A driver's platform folds up against the rear of a truck. Each of its two arms swings between a pair of these lugs, which also stop it at both ends. Datum: the hinge axis.

- Hinge pin: 20 mm.
- Truck's rear face: vertical, 40 mm ahead of the axis, available from 35 above to 125 below it.
- Stop pin: 12 mm, fixed in the arm at 42 mm radius. With the platform down it lies below the axis, 5° toward the truck. Folded, it has swung 90° rearward.
- Driver: 1,200 N, up to 430 mm behind the axis. One pair may have to take it all.
- Room: 70 mm behind the axis.
- Indoor use, rough handling.
- Quantity: 1,200 a year.

The stop decides this lug. 1,200 N x 430 mm on a 42 mm radius is 12.3 kN, or 6.1 kN a lug if one pair carries it. On a 12 mm pin in 12 mm plate that is 43 MPa of bearing, so laser-cut S355 is enough, welded to the truck's face.

An arc slot 13 mm wide guides the pin, and its two ends are the stops. With the platform down, the pin presses toward the truck, where about 30 mm of plate backs it up to the weld. Outside the slot at least 11 mm remains, and the lower corner is rounded at 56 mm to follow the arc.

The welded edge is 84 mm tall, mostly below the axis, where the stop pushes. The 20 mm bore is reamed after welding, so all the lugs line up.

The model, in build123d:

```python
"""Hinge lug."""

import math
from functools import cache
from build123d import *

SUB = Mode.SUBTRACT


def sin(angle):
    return math.sin(math.radians(angle))


def cos(angle):
    return math.cos(math.radians(angle))


def tan(angle):
    return math.tan(math.radians(angle))


def polar(radius, angle):
    return radius * cos(angle), radius * sin(angle)


def spoke(radius, angle):
    return Vector(polar(radius, angle))


def heading(start, end):
    return math.degrees(math.atan2(end[1] - start[1], end[0] - start[0]))


PIN_BORE = 20
LUG_T = 12
SKIRT_X = -605
HINGE = (-645, 165)
FOLD = 90
HINGE_STOP_R = 42
HINGE_STOP_AT = 275
HINGE_STOP_D = 12


def outline(*points, mode=Mode.ADD):
    """A polygon; a third number rounds that corner."""
    ends, edges = [], []
    for before, point, after in zip(points[-1:] + points[:-1], points, points[1:] + points[:1]):
        corner, come, go = Vector(point[:2]), heading(before, point), heading(point, after)
        turn, radius = (go - come + 180) % 360 - 180, sum(point[2:])
        lead = radius * tan(abs(turn) / 2)
        ends.append((corner - spoke(lead, come), corner + spoke(lead, go)))
        if radius:
            middle = corner + spoke(radius / cos(turn / 2) - radius, come + turn / 2 + math.copysign(90, turn))
            edges.append(Edge.make_three_point_arc(ends[-1][0], middle, ends[-1][1]))
    edges += [Edge.make_line(a[1], b[0]) for a, b in zip(ends, ends[1:] + ends[:1])]
    face = Face(Wire(edges))
    add(face if face.normal_at().Z > 0 else -face, mode=mode)


def holes(diameter, *points):
    with Locations(*points):
        Circle(diameter / 2, mode=SUB)


def stop_slot(radius, pin, start, end):
    """An arc slot with 1 mm of side play, whose ends meet the pin at these two angles."""
    short = math.degrees(0.47 / radius)
    SlotArc(Edge.make_circle(radius, start_angle=start + short, end_angle=end - short), pin + 1, mode=SUB)


@cache
def make_hinge_lug():
    reach = SKIRT_X - HINGE[0]
    with BuildPart() as plate:
        with BuildSketch():
            outline((reach, 24), (-60, 18, 16), (-60, -60, 56), (reach, -60))
            holes(PIN_BORE, (0, 0))
            stop_slot(HINGE_STOP_R, HINGE_STOP_D, HINGE_STOP_AT - FOLD, HINGE_STOP_AT)
        extrude(amount=LUG_T / 2, both=True)
    return plate.part


result = make_hinge_lug()
```
